- Last mechanical stop of a robot's turning axis, used only when control has failed.
- Stands upright in a reamed socket in the fixed base, 24 mm in diameter and 50 mm deep, 185 mm from the turn axis. Datum: the socket's mouth.
- A steel dog on the turning head strikes it sideways, from either side. The dog spans 60 to 80 mm above the datum, and the lug that carries it starts at 80 mm.
- A urethane sleeve, 24 mm bore, 28 mm outside and 20 mm long, cushions the contact at the top.
- Must absorb 430 J in one blow, without the dog passing over it.
- Must be replaceable on site after a crash, from above.
- 400 a year, plus spares.

430 J is too much for a stiff pin, so this one is meant to bend. I turn it from S355 bar, which is soft and stretches a long way before it breaks.

Taking 470 MPa, a 24 mm bar yields fully at 24³/6 × 470 = 1080 N m. It absorbs 430 J in 0.40 rad, or 23°. With the dog's lower edge 60 mm up, the force is 18 kN.

The pin stands 75 mm out of its socket, 5 mm under the lug. Bent by 23°, its tip is still 75 × cos 23° = 69 mm high, so the dog stays caught. A 20 mm pin would have to bend 39°. The middle of its tip would sink to 58 mm, below the dog's lower edge, and only the tip's rim would still hold the dog.

The overall length is 125 mm. The diameter is 0.04 mm under the socket's, which leaves a film for retaining compound. An M8 thread, 12 mm deep in the tip, takes a puller. It won't draw the pin cold: at some 20 MPa the compound holds π × 24 × 50 × 20 = 75 kN, and an M8 screw of class 8.8 stands only 21 kN. So the sleeve comes off first, the iron round the socket is heated to about 250 °C, which softens the compound, and the pin is drawn hot. Heating the pin alone could jam it: 230 °C above its socket, it grows by 24 × 0.000012 × 230 = 0.07 mm, more than its 0.04 mm of play. Before heating, the head is turned to −90°, which takes the cables inside the base away from the socket.

The model, in build123d:

```python
"""Turn stop pin."""

import math
from collections import namedtuple
from build123d import *

StopPin = namedtuple("StopPin", "d socket length sleeve r")
TURN_PIN = StopPin(24, 50, 75, 28, 185)
LEAD_IN = 0.6
SHAFT_FIT = 0.02
PITCH = {3: 0.5, 4: 0.7, 5: 0.8, 6: 1, 8: 1.25, 10: 1.5, 12: 1.75, 16: 2, 20: 1.5}  # M20 is a cable gland's fine thread
WAYS = {"+X": (1, 0, 0), "-X": (-1, 0, 0), "+Y": (0, 1, 0), "-Y": (0, -1, 0), "+Z": (0, 0, 1), "-Z": (0, 0, -1)}
ON_FLOOR = (Align.CENTER, Align.CENTER, Align.MIN)


def facing(way, origin=(0, 0, 0)):
    """The plane through origin that looks along way."""
    return Plane(origin, x_dir=(0, 1, 0) if way[1] == "X" else (1, 0, 0), z_dir=WAYS[way])


def outline(plane, points, radius=0):
    """A polygon on a plane; a third number rounds that corner, else radius does."""
    with BuildSketch(plane) as sketch:
        Polygon(*[p[:2] for p in points], align=None)
        for p in points:
            if r := (p[2] if len(p) > 2 else radius):
                fillet(sketch.vertices().sort_by_distance(p[:2])[0], r)
    return sketch.sketch


def spin(profile, plane=Plane.XY, mode=Mode.ADD):
    """Revolves (radius, height) points about the plane's normal."""
    side = Plane(plane.origin, x_dir=plane.x_dir, z_dir=-plane.y_dir)
    revolve(outline(side, profile), Axis(plane.origin, plane.z_dir), mode=mode)


def pad(plane, points, height, radius=0, taper=0, mode=Mode.ADD):
    """Extrudes a polygon along the plane's normal."""
    face = outline(plane, points, radius).face()
    if face.normal_at().dot(plane.z_dir) < 0:
        face = -face
    extrude(face, height, taper=taper, mode=mode)


def rect(x0, x1, y0, y1):
    return [(x0, y0), (x1, y0), (x1, y1), (x0, y1)]


Cut = namedtuple("Cut", "kind way spots d depth under", defaults=(0,))


def tapped(way, spots, d, depth, drill=0):
    return Cut("tap", way, spots, d, depth, drill or depth + 3 * PITCH[d])


def core_d(cut):
    """The drill that goes before a tap or reamer."""
    return round(cut.d - PITCH[cut.d] + 0.001, 1) if cut.kind == "tap" else cut.d - 0.2


def point_length(d):
    """Of a 140 degree drill."""
    return d / 2 * math.tan(math.radians(20))


def cutter(cut):
    """What a feature takes away at one spot."""
    with BuildPart() as tool:
        if cut.kind == "face" and isinstance(cut.d, tuple):
            w, h, *corner = cut.d
            pad(Plane.XY, rect(-w / 2, w / 2, -h / 2, h / 2), cut.depth, *corner)
        elif cut.kind == "face":
            Cylinder(cut.d / 2, cut.depth, align=ON_FLOOR)
        elif cut.kind == "ring":
            spin(rect(cut.under / 2, cut.d / 2, 0, cut.depth))
        else:
            r, low = cut.d / 2, -cut.depth
            if cut.kind == "seat":
                spin([(0, 0), (r + LEAD_IN, 0), (r, -LEAD_IN), (r, low), (0, low)])
            elif cut.kind == "journal":
                spin([(r - LEAD_IN, 0), (cut.under / 2 + 2, 0), (cut.under / 2 + 2, low), (r, low), (r, -LEAD_IN)])
            elif cut.kind == "groove":
                spin(rect(r - cut.under / 2, r + cut.under / 2, low, 0))
            elif cut.kind in ("pocket", "sink"):
                spin(rect(0, r, low, 0))
            elif cut.kind == "drill":
                spin([(0, 0), (r, 0), (r, low), (0, low - point_length(cut.d))])
            else:
                core = core_d(cut)
                spin([(0, 0), (r, 0), (r, low), (core / 2, low), (core / 2, -cut.under), (0, -cut.under - point_length(core))])
    return tool.part.solid()


def machine(cuts):
    """Takes the features out of the part that is being built."""
    tools = [(cut, cutter(cut)) for cut in cuts.values()]
    for facing_first in (True, False):
        if placed := [tool.moved(facing(cut.way, spot).location) for cut, tool in tools for spot in cut.spots if (cut.kind in ("face", "ring")) == facing_first]:
            add(placed, mode=Mode.SUBTRACT)


Turned = namedtuple("Turned", "start outside inside", defaults=((),))
EDGE, DRILLED = 0.4, 14


def contour(start, steps, inside=False):
    """The (radius, z) points of a stepped outline, with a lead-in on each corner that stands out, except inside at a drilled hole."""
    points, sign = [], -1 if inside else 1
    for k, (d, end) in enumerate(steps):
        r = d / 2
        proud = lambda i: not 0 <= i < len(steps) or (sign * (d - steps[i][0]) > 2 * EDGE and not (inside and d <= DRILLED))
        points += [(r - sign * EDGE, start), (r, start + EDGE)] if proud(k - 1) else [(r, start)]
        points += [(r, end - EDGE), (r - sign * EDGE, end)] if proud(k + 1) else [(r, end)]
        start = end
    return points


def turn(piece):
    bore = contour(piece.start, piece.inside, True) if piece.inside else [(0, piece.start), (0, piece.outside[-1][1])]
    spin(contour(piece.start, piece.outside) + bore[::-1])


def pin_blank(pin):
    return Turned(-pin.socket, [(pin.d - 2 * SHAFT_FIT, pin.length)])


def pin_cuts(pin):
    return {"puller thread": tapped("+Z", [(0, 0, pin.length)], 8, 12)}


pin = TURN_PIN

with BuildPart() as part:
    turn(pin_blank(pin))
    machine(pin_cuts(pin))

result = part.part
```
